On a sensor lift, a cable climbs a moving rail, turns over at the top and hangs in a loop behind. This part supports the turn. Measure from its fixing screw's axis, on the rail's face.
- Cable in a ribbed sleeve, 9 mm outside. Its centreline may not bend tighter than 18 mm radius, and runs 6 mm off the rail.
- Rail: 2.3 mm sheet, with one M4 screw from behind.
- As the lift goes down, the sleeve rises off this part; coming up, it must settle back by itself.
- When lowered, the part passes a deck opening whose edge is 20 mm from the axis.
- The only load is the weight of the loop.
- Sun and sea water.
- 60 a year.

The cable's 18 mm radius and the deck edge at 20 mm leave very little choice of diameter. I make a fixed, round sheave of 18.5 mm radius and 12 mm width. Its groove is 9.6 mm wide, a little more than the sleeve, and the bottom lies at 13.5 mm, so the sleeve's centre runs at exactly 18. The rim is half a sleeve deep: enough to centre it, while the open top lets it lift off and drop back. The rim clears the deck edge by 1.5 mm.

A round shape needs no setting, so one screw is enough, and it doesn't matter if it turns. It is printed in PA12, which is tough and slides well on the sleeve, lying flat with the fixing face up. That face has a 5 mm hole, 8 deep, for an M4 insert.

CAD program (build123d, mm):

```python
"""Cable saddle. A fixed sheave. The sleeve lies over it while the lift is up, and rises off it as the lift goes down."""

from build123d import *

CLEAR = {3: 3.4, 4: 4.5, 5: 5.5, 6: 6.6}  # ISO 273 medium
CABLE_BEND = 18  # the sensor cable's least bend radius
SADDLE_R, SADDLE_RIM, SADDLE_W, SADDLE_GROOVE = CABLE_BEND, 18.5, 12, 9.6
SLEEVE_D = 9
UP = (Align.CENTER, Align.CENTER, Align.MIN)

with BuildPart() as saddle:
    Cylinder(SADDLE_RIM, SADDLE_W, align=UP)
    with Locations((0, 0, SADDLE_W / 2)):
        Torus(SADDLE_R + (SADDLE_GROOVE - SLEEVE_D) / 2, SADDLE_GROOVE / 2, mode=Mode.SUBTRACT)
    Cylinder(5 / 2, 8, align=UP, mode=Mode.SUBTRACT)
    Hole(CLEAR[3] / 2)

result = saddle.part
```
